- A chain sprocket hangs on a shaft between a worm gearbox and a pillow block. Both stand on one steel head plate, and this part lifts the pillow block to the gearbox's height.
- Datum: the head plate's top, below the shaft.
- Gearbox: output axis 127.5 mm above the plate, middle 92 mm to one side of the chain.
- Pillow block: middle 135 mm to the other side. Its axis is 49.2 mm above its foot, which measures 54 x 184 mm and takes two M12 bolts 137 mm apart, square to the shaft. The bolts reach 17 mm below the foot.
- Room: nut washers begin 30 mm outside the bearing's middle. The plate's front edge is 122 mm from the shaft.
- Load: the chain's two strands pull down with 8.2 kN at rated torque, of which 8.2 x 92 / 227 = 3.3 kN comes here.
- One per machine, 30 a year.

Height is what matters here. The shaft sits rigidly in the gearbox, so a bearing that stands too high or too low would bend it at every turn.

- **Height:** 127.5 - 49.2 = 78.3 mm. The block is welded to the head plate first and then faced to suit the gearbox's axis, so welding distortion does not reach the bearing.
- **Form:** a solid block sawn from S235 flat bar. Its load of 3.3 kN on 55 x 200 mm is only 0.3 N/mm², so a lighter built-up stand would be strong enough. It would need more cutting and welding, though, and still have to be faced.
- **Plan:** 55 x 200 mm carries the whole foot of 54 x 184 mm. The outer side stays 2.5 mm clear of the nut washers. That is too little for a weld bead, which would lift them, so the block is welded along its inner side and both ends only.
- **Threads:** two M12, 137 mm apart and 32 mm deep. The bolts use 17 mm, so they cannot bottom. They are tapped on the head plate, after facing.

The model, in FreeCAD:

```python
"""Bearing riser."""

import FreeCAD as App
import Part
from FreeCAD import Vector

WORM = {110: dict(axis=127.5)}
PILLOW_H = 49.2
PILLOW_BOLTS = 137

high = WORM[110]["axis"] - PILLOW_H
riser = Part.makeBox(55, 200, high, Vector(-55 / 2, -200 / 2, 0))
holes = [Part.makeCylinder(12 / 2, 32, Vector(0, s * PILLOW_BOLTS / 2, high - 32)) for s in (-1, 1)]

result = riser.cut(holes)
Part.show(result)
```
